This shaft joins the last gear to the drive wheel of a robot vacuum cleaner. Positions run along its axis, outward positive.

Two sintered bushes, 6 mm bore, sit at −5.5 to −1.5 and 16.7 to 20.7; the outer one is closed behind at 20.7. The gear has a plain 6.96 mm bore from 3.2 to 16.5 and must not slip. The wheel's hub offers a D-shaped hole, 6.16 mm with its flat 2.4 mm from the axis, from −6 to −12.5. A 2 mm web closes that hole, and an M3 × 8 screw comes through the web.

Torque is 0.45 N m running and 0.95 N m at peak, at 95 rpm. The tyre carries 21 N at −9. Side thrust comes from both directions and must end on the bushes, not on the gear. Floors may be damp. Two per robot, so 200,000 a year.

The thrust gives the shaft its shape: a 7 mm middle between two 5.96 mm journals. The shoulders stand at −1.3 and 16.6, 0.2 and 0.1 mm from their bushes, so either bush takes thrust and the shaft has 0.3 mm of end play. The outer gap is the smaller because the gear ends at 16.5: with 0.2 mm there too, the shoulder would be flush with the gear, and outward thrust could land on the gear as well. At 16.6 the shoulder stands 0.1 mm proud of it and meets the bush first. The same 7 mm middle is the gear's seat. It is knurled, so the 6.96 mm bore grips.

I turn it from 303 stainless bar, which cuts freely and doesn't rust on damp floors. The flat is milled afterwards, 2.3 mm from the axis and 6.5 mm long.

The end is tapped M3 for 7 mm, since 6 mm of the screw reaches in. That leaves 0.8 mm between thread and flat, the weakest section. As a thin tube it sees 950 / (2 × 14.5 × 0.8) = 41 MPa at peak torque, well below yield. The outer end stops at 20.4, clear of the closed housing, and both ends have a 0.3 mm chamfer for the bushes.

The model, in build123d:

```python
"""Wheel shaft."""

import math
from build123d import *

DRAFT = 0.6
PLAY = 0.2
LEAD_IN = 0.3
CASE_DEPTHS = (7.3, 10.6, 16.7)
SHAFT_D = 5.96
SEAT_D = 7
FLAT = 2.3
BUSH = (6, 9, 4)


def outline(*corners):
    """A sketch through corners (x, y) or (x, y, radius)."""
    with BuildSketch() as sketch:
        Polygon(*[c[:2] for c in corners], align=None)
        for r in sorted({c[2] for c in corners if c[2:] and c[2]}):
            fillet([v for v in sketch.vertices() if any(c[2:] == (r,) and math.dist(c[:2], (v.X, v.Y)) < 1e-6 for c in corners)], r)
    return sketch.sketch


def rect(x0, x1, y0, y1, r=0, grow=0):
    (x0, x1), (y0, y1) = sorted((x0, x1)), sorted((y0, y1))
    return outline((x0 - grow, y0 - grow, r), (x1 + grow, y0 - grow, r), (x1 + grow, y1 + grow, r), (x0 - grow, y1 + grow, r))


def discs(d, spots=((0, 0),)):
    with BuildSketch() as sketch, Locations(*spots):
        Circle(d / 2)
    return sketch.sketch


def prism(sketches, z0, z1, slope=DRAFT, on=Plane.XY):
    """Sketches extruded from z0 to z1; they narrow on the way by the draft, or widen if it is negative."""
    base, way, solids = on.offset(z0), on.z_dir * (z1 - z0), []
    for sketch in sketches if isinstance(sketches, list) else [sketches]:
        for face in sketch.faces():
            solid = Solid.extrude(face.moved(base.location), way)
            sides = [f for f in solid.faces() if abs(f.normal_at().dot(on.z_dir)) < 0.5]
            solids.append(solid.draft(sides, Plane(base.origin, z_dir=way), slope) if slope else solid)
    return solids


def pocket(sketches, z0, z1, slope=DRAFT, on=Plane.XY):
    add(prism(sketches, z0, z1, slope, on), mode=Mode.SUBTRACT)


def turned(*profile):
    """A profile (r, z) or (r, z, corner radius) revolved about z."""
    return Solid.revolve(outline(*profile).face().moved(Plane.XZ.location), 360, Axis.Z)


BUSH_MOUTH = -5.5
WHEEL_SHOULDERS = (BUSH_MOUTH + BUSH[2] + PLAY, CASE_DEPTHS[2] - PLAY / 2)  # they take the wheel's thrust on the two bushes; the outer one stands proud of the gear, which ends PLAY short of its bush
WHEEL_SHAFT = [(SHAFT_D, -12.5, WHEEL_SHOULDERS[0]), (SEAT_D, *WHEEL_SHOULDERS), (SHAFT_D, WHEEL_SHOULDERS[1], CASE_DEPTHS[2] + BUSH[2] - 0.3)]
WHEEL_SEAT, SHAFT_TAP = -6, (3, 7, 9.5)  # end of the flat; thread, its length and the drilled depth


def shaft(steps):
    (d0, z0, _), (d1, _, z1) = steps[0], steps[-1]
    corners = [(d / 2, z) for d, a, b in steps for z in (a, b)][1:-1]
    return turned((0, z0), (d0 / 2 - LEAD_IN, z0), (d0 / 2, z0 + LEAD_IN), *corners, (d1 / 2, z1 - LEAD_IN), (d1 / 2 - LEAD_IN, z1), (0, z1))


end, (thread, length, depth) = WHEEL_SHAFT[0][1], SHAFT_TAP
with BuildPart() as part:
    add(shaft(WHEEL_SHAFT))
    pocket(rect(FLAT, SHAFT_D, -SHAFT_D, SHAFT_D), end, WHEEL_SEAT, 0)
    pocket(discs(thread), end, end + length, 0)
    pocket(discs(thread - 0.5), end, end + depth, 0)

result = part.part
```
